In a collaborative robot's shoulder, this part passes the gear's torque to the upper arm and measures it with strain gauges. Heights are from the gear's output face.

- Gear output: 50 mm pilot bore, 3 mm deep; twelve M6 threads on an 88 mm circle; a radial slot for a 6 mm pin on that circle.
- The gear's fixed body, 140 mm across, ends 1 mm below the output face.
- Arm: 163 mm bore with its floor at 14 mm, open inside 139 mm; twelve M5 threads on a 152 mm circle, screwed from the gear's side; one 4 mm dowel.
- A 30 mm cable tube passes through, and a circuit board needs two M3 threads at 22 mm radius.
- Peak torque 647 N m, with a tilting moment of 160 N m.
- Two independent channels, each at least 1 mV/V at peak.
- 1,000 a year.

Hub and rim are joined by four spokes, so that each opposite pair can carry one channel's full bridge on its flanks. A 10 mm slot splits each 27 mm spoke into two legs 8.5 mm wide, which bend more than a solid spoke and give the gauges their strain.

At peak torque a leg carries 647 / (8 × 0.060) = 1,350 N. Over the 18.5 mm between hub and rim, that bends its 8.5 × 13 mm section to about 80 MPa; tilting adds some 26 MPa. 7075 bears this repeatedly, and strains three times as much as steel. The expected signal is 1.1 to 1.4 mV/V, still to be tested.

The disc is turned, then its slots and its windows, with 3.5 mm corners, are milled. Only the hub touches the gear: spokes and rim stand 1 mm higher, 2 mm clear of the fixed body. The hub's screw heads are sunk 6.4 mm.

The part in CadQuery (millimetres):

```python
"""Torque sensor 40."""

import cadquery as cq

CLEARANCE = {2.5: 2.9, 3: 3.4, 4: 4.5, 5: 5.5, 6: 6.6, 12: 13.5}
COUNTERBORE = {4: 8, 5: 10, 6: 11}
SLIP = 0.04
RIM_PLAY = 0.12
LEAD_IN = 0.5

sleeve = 30
od, m = 162, 5
out_pcd, out_n, out_m = 88, 12, 6
pin, pilot = 6, 50
t, hub, rim, rim_pcd, rim_n = 13, 102, 139, 152, 12
spoke, slot, corner, dowel = 27, 10, 3.5, 4

PIN_HOLE_UNDER = 0.01
HUB_STEP = 1
HUB_SPIGOT = 2.5
SPOKES = 4
DOWEL_HOLE = 6
BOARD_SCREWS = 22

top = HUB_STEP + t


def sensor_sections():
    """Outside and inside of a torque sensor, from the spigot; z = 0 lies on the gear's output."""
    c, rim_r, pilot_r = LEAD_IN, (od + 1 - RIM_PLAY) / 2, (pilot - SLIP) / 2
    bore = sleeve / 2 + 0.3
    outside = [
        (pilot_r - c, -HUB_SPIGOT),
        (pilot_r, c - HUB_SPIGOT),
        (pilot_r, 0),
        (hub / 2 - 0.5, 0),
        (hub / 2 - 0.5, HUB_STEP),
        (rim_r - c, HUB_STEP),
        (rim_r, HUB_STEP + c),
        (rim_r, top - c),
        (rim_r - c, top),
    ]
    return outside, [(bore + 1, -HUB_SPIGOT), (bore, 1 - HUB_SPIGOT), (bore, top)]


def sensor_windows():
    """The four windows between the spokes."""
    return (
        cq.Workplane("XY")
        .circle(rim / 2)
        .circle(hub / 2)
        .extrude(top)
        .cut(cq.Workplane("XY").rect(od, spoke).extrude(top))
        .cut(cq.Workplane("XY").rect(spoke, od).extrude(top))
        .edges("|Z")
        .fillet(corner)
    )


def sensor_slots():
    """The slot in each spoke."""
    return (
        cq.Workplane("XY")
        .polarArray((hub + rim) / 4, 0, 360, SPOKES)
        .slot2D((rim - hub) / 2 - 1, slot)
        .extrude(top)
    )


outside, inside = sensor_sections()
sensor = (
    cq.Workplane("XZ")
    .polyline(outside + inside[::-1])
    .close()
    .revolve(360, (0, 0), (0, 1))
    .cut(sensor_windows())
    .cut(sensor_slots())
)

# The hub's pin stands between two hub screws.
result = (
    sensor.faces(">Z")
    .workplane(origin=(0, 0, 0))
    .polarArray(rim_pcd / 2, 180 / rim_n, 360, rim_n)
    .hole(CLEARANCE[m])
    .pushPoints([(rim_pcd / 2, 0)])
    .hole(dowel, DOWEL_HOLE)
    .pushPoints([(0, out_pcd / 2)])
    .hole(pin - PIN_HOLE_UNDER)
    .polarArray(out_pcd / 2, 180 / out_n, 360, out_n)
    .cboreHole(CLEARANCE[out_m], COUNTERBORE[out_m], out_m + 0.4)
    .pushPoints([(BOARD_SCREWS, 0), (-BOARD_SCREWS, 0)])
    .hole(3)
)
```
